A transport robot carries about 1.5 kg of electronics above its battery, between two side frames whose inner faces are 272 mm apart and which have screw holes for M4 at y = ±150 mm, with y counted to the back from the axle's middle; the battery's clamps end 21 mm below those holes. In x and y, this part must take a computer at (−66, 112) on a 75 × 75 mm pattern, a radio at (−88, −62) and a speaker at (−88, −140) on two screws 40 mm apart, two circuit boards at (64, 115) and (50, −70) on 100 × 80 mm patterns, and a scanner's bracket with M4 screws at x = ±20, y = −158 and −178. One is needed per robot, 100 a year, and it is fitted with its units already on it.

The clamps below limit how low the floor can lie. I make a channel 272 mm over its flanges, with the flanges pointing up. Its underside lies 14 mm below the frame screws and stays 7 mm above the clamps.

The material is 2 mm 5052-H32, laser cut and folded. The load is slight: 15 N across the frames gives 15 × 272 / 8 = 510 N mm, about 2 MPa. The 24 mm flanges stiffen the long sides and bear on the frames.

At 380 mm long, it reaches 12 mm past the bracket's front screws. Units with threads in their base get 4.5 mm holes and are screwed from below. The boards get holes for pressed-in standoffs. Bracket and side screws get clinch nuts, so nobody has to hold a nut inside the robot.

The model, in FreeCAD:

```python
"""Shelf."""

import FreeCAD as App
import Part
from FreeCAD import Vector

SIDES = (1, -1)
CLEAR = {3: 3.4, 4: 4.5, 5: 5.5, 6: 6.6}  # clearance holes, ISO 273 medium
THIN = 2
BEND_R = {2: 2, 3: 4, 4: 4, 6: 10}
CLINCH_HOLE = {3: 4.2, 4: 5.4, 5: 6.4}
STANDOFF_D = 4.2
FRAME_X = 136
FLANGE = 24
SHELF_Z, SHELF_Y, SHELF_SCREW_Y = 260, 190, 150
SHELF_SCREW_Z = SHELF_Z + 14
BRACKET_SCREWS = [(s * 20, y) for s in SIDES for y in (-178, -158)]
COMPUTER_AT, VESA = (-66, 112), 75
RADIO_AT, SPEAKER_AT, SMALL_UNIT_HOLES = (-88, -62), (-88, -140), 40
BOARD_HOLES = (100, 80)
POWER_AT, CONTROL_AT = (64, 115), (50, -70)


def grid(centre, dx, dy):
    return [(centre[0] + i * dx / 2, centre[1] + j * dy / 2) for i in (SIDES if dx else (0,)) for j in (SIDES if dy else (0,))]


UNIT_SCREWS = grid(COMPUTER_AT, VESA, VESA) + grid(RADIO_AT, SMALL_UNIT_HOLES, 0) + grid(SPEAKER_AT, SMALL_UNIT_HOLES, 0)
STANDOFFS = grid(POWER_AT, *BOARD_HOLES) + grid(CONTROL_AT, *BOARD_HOLES)


def channel(thickness, width, height, length):
    """A folded U that stands on z = 0, by its outer sizes, centred along y."""
    x, t = width / 2, thickness
    outline = [(-x, height), (-x, 0), (x, 0), (x, height), (x - t, height), (x - t, t), (t - x, t), (t - x, height)]
    points = [Vector(px, -length / 2, pz) for px, pz in outline]
    solid = Part.Face(Part.makePolygon(points + points[:1])).extrude(Vector(0, length, 0))
    for z, radius in ((0, BEND_R[t] + t), (t, BEND_R[t])):
        bends = [e for e in solid.Edges if abs(e.CenterOfMass.y) < 1e-4 and abs(e.CenterOfMass.z - z) < 1e-4]
        solid = solid.makeFillet(radius, bends)
    return solid


shelf = channel(THIN, 2 * FRAME_X, FLANGE, 2 * SHELF_Y)

holes = []
for d, points in ((CLEAR[4], UNIT_SCREWS), (STANDOFF_D, STANDOFFS), (CLINCH_HOLE[4], BRACKET_SCREWS)):
    for x, y in points:
        holes.append(Part.makeCylinder(d / 2, 3 * THIN, Vector(x, y, -THIN)))
for y, z in grid((0, SHELF_SCREW_Z - SHELF_Z), 2 * SHELF_SCREW_Y, 0):
    holes.append(Part.makeCylinder(CLINCH_HOLE[4] / 2, 2 * (FRAME_X + THIN), Vector(-FRAME_X - THIN, y, z), Vector(1, 0, 0)))

result = shelf.cut(holes)
Part.show(result)
```
